The anode of a small vacuum gauge enters its tube through glass. This part carries the glass and closes the tube's upper end, yet must come out for cleaning. Heights count from a metal ledge in the tube, upward to the air side.

- **Tube:** bore Ø19 below the ledge, Ø25 above. A recess in the ledge, Ø23 and 1.15 deep, takes a 19 × 1.5 O-ring.
- **Centring:** anode within 0.5 mm of the tube's axis.
- **Glass:** a bead Ø14.4 outside, from -1 to +4, fused in at about 930 °C. It surrounds a guard ring whose lower end is at -1.
- **Strikers:** two earthed strips, 3 wide, attach to the underside at -2, from radius 9 inward. They reach under the guard ring and mustn't touch it.
- **Collar:** presses down at +4, between Ø20.4 and Ø23.9.
- **Pressure:** from high vacuum to 10 bar absolute inside, which lifts the seal with 374 N.
- **Quantity:** 3,000 a year.

This ring positions glass and anode and closes the O-ring's recess, so it is turned, with spigot, sealing face and bore cut in one chucking. It is 304, which shrinks more than the glass on cooling and so squeezes it. Along 4 of the bead's 5 mm the metal is 5 mm thick radially.

The Ø24.5 flange lands on the ledge, metal to metal. That fixes the O-ring's squeeze at (1.5 - 1.15) / 1.5 = 23%, however hard the collar is tightened, and earths the strikers.

The Ø18.9 spigot centres the anode with 0.05 mm a side in the Ø19 bore, and backs the O-ring against the outside air. The flange has 0.25 mm a side, so it doesn't fight the spigot. The spigot is 2 mm long, which puts the strikers 1 mm below the guard ring.

Under overpressure the 4 mm flange shears at the collar's inner edge: 374 / (π × 20.4 × 4) = 1.5 MPa, which is little for steel.

The part in OpenSCAD (millimetres):

```openscad
// Feedthrough ring. Here z = 0 is the spigot's lower end, 2 below the tube's ledge; z points to the air side.

$fn = 96;

edge_break = 0.3;
ring_d = 24.5;
ring_h = 6;
ring_bore = 14.4;
spigot_d = 18.9;
spigot_h = 2;

rotate_extrude()
    polygon([
        [ring_bore / 2, 0],
        [spigot_d / 2 - edge_break, 0],
        [spigot_d / 2, edge_break],
        [spigot_d / 2, spigot_h],
        [ring_d / 2, spigot_h],
        [ring_d / 2, ring_h - edge_break],
        [ring_d / 2 - edge_break, ring_h],
        [ring_bore / 2, ring_h]
    ]);
```
